On an outdoor robot, this part joins a steering gearmotor's flange to the upright plate that carries the wheel's motor.

Datum: the steering axis, at the flange's face; outboard is forward.
- Flange above: 54 mm across, 24 mm pilot 3 mm long, six M5 threads on a 40 mm circle, the first at 30°. A 6 mm lead comes down the axis. From 2.5 mm under datum it bends outward, at 19 mm radius, and leaves under the part between two screws.
- Plate: its face is 65 mm out. Four 6.6 mm holes at ±8.5 and ±25.5 mm and two 5 mm dowels at ±17 mm, all 8 mm below datum.
- The wheel's motor passes below. From 23 mm out it is 80 mm across, and its top is 17 mm under datum; inboard of that it is 60 mm across, and its top is 27 mm under datum.
- An 8 mm hardened stop pin stands 49 mm out. It takes 1.1 kN sideways, 11 to 20 mm above datum.
- Wheel load: 0.66 kN upward, 80 mm out; the drive adds 69 N m of twist.
- Swing ±50°, outdoors; 1,600 a year.

Only 17 mm lies between flange and motor, so the part is a flat plate, 16 mm thick and 64 mm wide, milled from 6061-T6. Its inboard end is round about the steering axis.

At the flange's edge, 27 mm out, the wheel bends it with 663 N × 53 mm = 35 N m. Over 64 × 16 mm that is 13 MPa, and the twist adds about 15 MPa of shear, so strength does not set the thickness. The end face does: it takes four M6 threads, 15 mm deep, with 5 mm of metal above and below. Two dowels, pressed between them, locate the plate so that the screws only clamp.

The 24 mm pilot bore goes right through, which also gives the lead its way down. The lead bends round the bore's lower edge, and would pass a sharp one only 0.8 mm away, where shaking would chafe it. That edge is therefore rounded to 2 mm, which widens the gap to 1.5 mm, leaves nothing sharp to rub on, and ends 1.7 mm short of the screws' heads. Six 5.5 mm holes take screws from below; their heads, 5 mm high, and the lead lie in the 11 mm above the motor's thinner end.

The stop pin is pressed into the full 16 mm, because its force acts well above the plate and tries to tip it.

The model, in OpenSCAD:

```openscad
// Carrier foot. It hangs under the steering gearmotor, on the z axis, and reaches over the wheel's gearmotor to the carrier plate.
// z = 0 is its underside, 16 mm below the flange's face, and +x points outboard.

$fn = 96;

HUB_PILOT_D = 24;
BORE_EDGE_R = 2;  // the lead bends round the bore's lower edge
KINGPIN_X = 200;
STOP_PIN_D = 8;
STOP_PIN_R = 49;
PIN_PRESS = 0.02;
PLATE_X = 265;
FOOT_T = 16;
FOOT_W = 64;
FOOT_SCREWS = [-25.5, -8.5, 8.5, 25.5];
FOOT_DOWELS = [-17, 17];
STEER_OUT_PCD = 40;
PITCH_M6 = 1;
CLEAR_M5 = 5.5;

reach = PLATE_X - KINGPIN_X;
eps = 0.01;

module drill(d, depth) {
    translate([0, 0, -eps])
        cylinder(d = d, h = depth + eps);
}

// A blind thread, drilled three pitches deeper.
module tap(d, pitch, depth) {
    drill(d, depth);
    drill(d - pitch, depth + 3 * pitch);
}

// The hub's bore, rounded at its lower edge and countersunk at its upper one.
module bore() {
    r = HUB_PILOT_D / 2;
    mouth_r = (HUB_PILOT_D + 1) / 2;
    rotate_extrude()
        polygon(concat(
            [[0, -eps], [r + BORE_EDGE_R, -eps]],
            [for (i = [0 : 24])
                let (a = 90 - 90 * i / 24)
                [r + BORE_EDGE_R * (1 - cos(a)), BORE_EDGE_R * (1 - sin(a))]],
            [[r, FOOT_T - (mouth_r - r)], [mouth_r, FOOT_T],
             [mouth_r, FOOT_T + eps], [0, FOOT_T + eps]]
        ));
}

difference() {
    linear_extrude(FOOT_T)
        union() {
            circle(d = FOOT_W);
            translate([0, -FOOT_W / 2])
                square([reach, FOOT_W]);
        }

    bore();

    for (k = [0 : 5])
        rotate([0, 0, 30 + 60 * k])
            translate([STEER_OUT_PCD / 2, 0, 0])
                drill(CLEAR_M5, FOOT_T + eps);

    translate([STOP_PIN_R, 0, 0])
        drill(STOP_PIN_D - PIN_PRESS, FOOT_T + eps);

    for (y = FOOT_SCREWS)
        translate([reach, y, FOOT_T / 2])
            rotate([0, -90, 0])
                tap(6, PITCH_M6, 15);

    for (y = FOOT_DOWELS)
        translate([reach, y, FOOT_T / 2])
            rotate([0, -90, 0])
                drill(5 - PIN_PRESS, 10);
}
```
